Inside the hollow upper arm of a palletizing robot, 300 mm from the shoulder axis, something must keep the box section square and back up its front wall. The arm's end-stop buffer strikes that wall there, over a patch 80 mm wide, with up to 66 kN. At this place the front and back walls stand 247 mm apart inside, closing in by 2.6 degrees each towards the elbow, and the two side plates 111 mm apart. The arm is closed and dry inside. The yearly need is 60.

The buffer's force has to leave the front wall for the rest of the box, so a flat plate on edge is the direct answer. It is laser-cut from 6 mm S355, the same sheet as the walls it is welded to.

The plate is 246.8 x 111 mm. The width is taken at the narrower of its two faces, with about 0.1 mm to spare on each side, so it slides in between the tapering walls without grinding.

A 56 mm hole in the middle saves 0.1 kg and makes the weakest section. There, (111 - 56) x 6 = 330 mm² carries 66 kN at the most, which is 200 MPa. S355 yields at 355 MPa. In 3 mm sheet the same section could see 400 MPa, beyond that.

CAD program (CadQuery, mm):

```python
"""Upper diaphragm."""

import math
import cadquery as cq

UPPER_ARM = 1010
WELD_GAP = 0.2
UPPER_FOOT_R = 143
ELBOW_R = 98
UPPER_DEPTH = 125
NEAR_T = 8
WALL_T = 6
UPPER_TAPER = math.degrees(math.asin((UPPER_FOOT_R - ELBOW_R) / UPPER_ARM))
UPPER_DIAPHRAGM_X = 300


def half_width(root_r, taper, x):
    return (root_r - x * math.sin(math.radians(taper))) / math.cos(math.radians(taper))


def diaphragm(width, depth):
    return (
        cq.Workplane("XY")
        .rect(round(width - 2 * WELD_GAP, 1), depth)
        .circle(round(depth / 2) / 2)
        .extrude(WALL_T)
    )


UPPER_INSIDE = UPPER_DEPTH - NEAR_T - WALL_T
x = UPPER_DIAPHRAGM_X

result = diaphragm(2 * half_width(UPPER_FOOT_R - WALL_T, UPPER_TAPER, x + WALL_T) + WELD_GAP, UPPER_INSIDE)
```
